Part of a blade-shaped gripper's face does not grip, yet may brush against display screens, so its metal needs covering. The area runs from the blade's hose end, x=0, to the gripping foam's edge at x=174.5 and is 130 mm wide; the first 12.5 mm belongs to an end cover that has to come off for service, and the rest is a flat panel with flush screws. The foam's working face is 5.5 mm above the metal when squeezed, and the covering must stay below it. 300 a year, indoors.

A plain rectangle of solid EPDM sheet, 174 × 128 × 1.5 mm, keeps metal off the screens. At 1.5 mm it stays 4 mm below the squeezed foam, so it can't hold the foam off the work.

It starts 0.5 mm inside the hose end and stops at x = 174.5, where its edge also serves as the stop for laying the foam. It is 1 mm narrower than the blade on each side, so its edges don't overhang.

The adhesive takes hold only beyond the end cover. The first 12 mm lies loose over the end cover, which can then be drawn off without peeling the sheet.

It has no holes, because the screws beneath are flush. A steel-rule die cuts it from self-adhesive sheet. That is sticky all over, so the liner is slit across 13 mm from one end, and this strip of it stays on for good. The sheet is laid with that end toward the hoses, and the adhesive then begins 1 mm beyond the end cover.

The model, in OpenSCAD:

```openscad
// Passive plate.

$fn = 96;

PAD_X0 = 174.5;
PAD_W = 128;
PASSIVE_X0 = 0.5;
PASSIVE_T = 1.5;

translate([PASSIVE_X0, -PAD_W / 2, 0])
    cube([PAD_X0 - PASSIVE_X0, PAD_W, PASSIVE_T]);
```
